This part seals a 4 inch butterfly valve for water up to 105 °C and 13.8 bar: against the disc, round the stem, and against both pipe flanges without gaskets.

All sizes from the bore's centre, in mm. It is carried by a stiff ring, 133.1 outside and 44 wide. The ring's inside is 112.6 at the middle and opens 1° to each end; its two stem holes are 18.5. Ring and seat go from the front into a 133 bore, and the back end passes through a 129 shoulder. The flanges stop on metal 26 either side of centre.

The disc's rim is a sphere of 104. Its hub has flat ends, about 27 across and 100.4 apart, and the hub turns with the disc through 90°. The stem is 17.95.

EPDM suits hot water, and it is pressed and cured directly on the ring, which keeps it from shrinking or folding.

The bore is 102.6 mm, so the disc squeezes it by 0.7 mm on the radius, 14% of the 5 mm layer. That tight band is 24 mm wide, and the bore then flares to 108 mm at the mouths. Two flats, 98.4 mm apart, press on the hub's ends by 1 mm each. The stem holes are 17 mm, so the rubber grips the stem. Beyond 55.5 mm from centre they open to 18.5 mm, like the ring's.

The rubber wraps over both ends of the ring to a width of 55 mm, 1.5 mm proud of the metal on each side. That is 27% of the 5.5 mm lip when the flanges close. The front lip is 134 mm across, a little tight in its bore; the rear one is 128.6 mm, to pass the shoulder.

CAD program (OpenSCAD, mm):

```openscad
// Seat.

$fn = 96;

STOP_BORE = 129;  // a shoulder at the back: the seat cartridge is pressed home against it
SEAT_D = 134;
SEAT_WIDTH = 55;
SEAT_BAND = 24;
SEAT_MOUTH = 108;
SEAT_ROUND = 3;
BACKING_BORE = 112.6;
BACKING_WIDTH = 44;
BACKING_DRAFT = 1;
BACKING_HOLE = 18.5;  // as the ring's stem holes, which bear on the stem and hold ring and seat when the front flange is off
SEAT_BACK = STOP_BORE - 0.4;  // the back lip passes through the shoulder
SQUEEZE = 0.7;  // on the disc's radius
HUB_SQUEEZE = 1;  // on each hub end
SEAT_HOLE = 17;
SEAT_GRIP = 55.5;  // the rubber grips the stem out to this radius
DISC_D = 104;
DISC_HIGH = 100.4;
HUB_D = 28;
WALL = 3;

RING_FN = 360;
ARC_STEPS = 16;
eps = 1;

bore = DISC_D / 2 - SQUEEZE;
y = SEAT_WIDTH / 2;
flat = DISC_HIGH / 2 - HUB_SQUEEZE;

function unit(v) = v / norm(v);

function reversed(points) = [for (i = [len(points) - 1 : -1 : 0]) points[i]];

// The arc that rounds corner p, from the side towards a to the side towards b.
function rounded(a, p, b, r) =
    let (
        u = unit(a - p),
        v = unit(b - p),
        half = acos(u * v) / 2,
        centre = p + unit(u + v) * r / sin(half),
        from = p + u * r / tan(half) - centre,
        to = p + v * r / tan(half) - centre,
        sweep = 180 - 2 * half
    )
    [for (i = [0 : ARC_STEPS])
        let (t = i / ARC_STEPS)
        centre + (from * sin((1 - t) * sweep) + to * sin(t * sweep)) / sin(sweep)];

// One side of the section, from the bore's band round the lip to mid-width.
function half_section(side, lip) =
    let (
        band = [bore, side * SEAT_BAND / 2],
        mouth = [SEAT_MOUTH / 2, side * y],
        rim = [lip / 2, side * y],
        middle = [lip / 2, 0]
    )
    concat([band], rounded(band, mouth, rim, SEAT_ROUND), rounded(mouth, rim, middle, 1), [middle]);

module revolve_y() {
    rotate([-90, 0, 0])
        rotate_extrude($fn = RING_FN)
            children();
}

// The room for the backing ring, open to the outside between the lips.
module backing_space() {
    inner = BACKING_BORE / 2;
    outer = SEAT_D / 2 + eps;
    end = BACKING_WIDTH / 2;
    lean = end * tan(BACKING_DRAFT);
    revolve_y()
        polygon([[inner, 0], [inner + lean, -end], [outer, -end], [outer, end], [inner + lean, end]]);
}

module hub_flat() {
    rotate([90, 0, 90])
        linear_extrude(2 * HUB_D, center = true)
            polygon([
                [-HUB_D / 2 - 1, flat],
                [HUB_D / 2 + 1, flat],
                [y - SEAT_ROUND, SEAT_MOUTH / 2],
                [SEAT_ROUND - y, SEAT_MOUTH / 2]
            ]);
}

module seat() {
    difference() {
        union() {
            revolve_y()
                polygon(concat(half_section(-1, SEAT_D), reversed(half_section(1, SEAT_BACK))));
            // flats for the hub's ends
            for (a = [0, 180])
                rotate([a, 0, 0])
                    hub_flat();
        }
        backing_space();
        cylinder(d = SEAT_HOLE, h = SEAT_D + 2 * eps, center = true);
        for (a = [0, 180])
            rotate([a, 0, 0])
                translate([0, 0, SEAT_GRIP])
                    cylinder(d = BACKING_HOLE, h = WALL);
    }
}

seat();
```
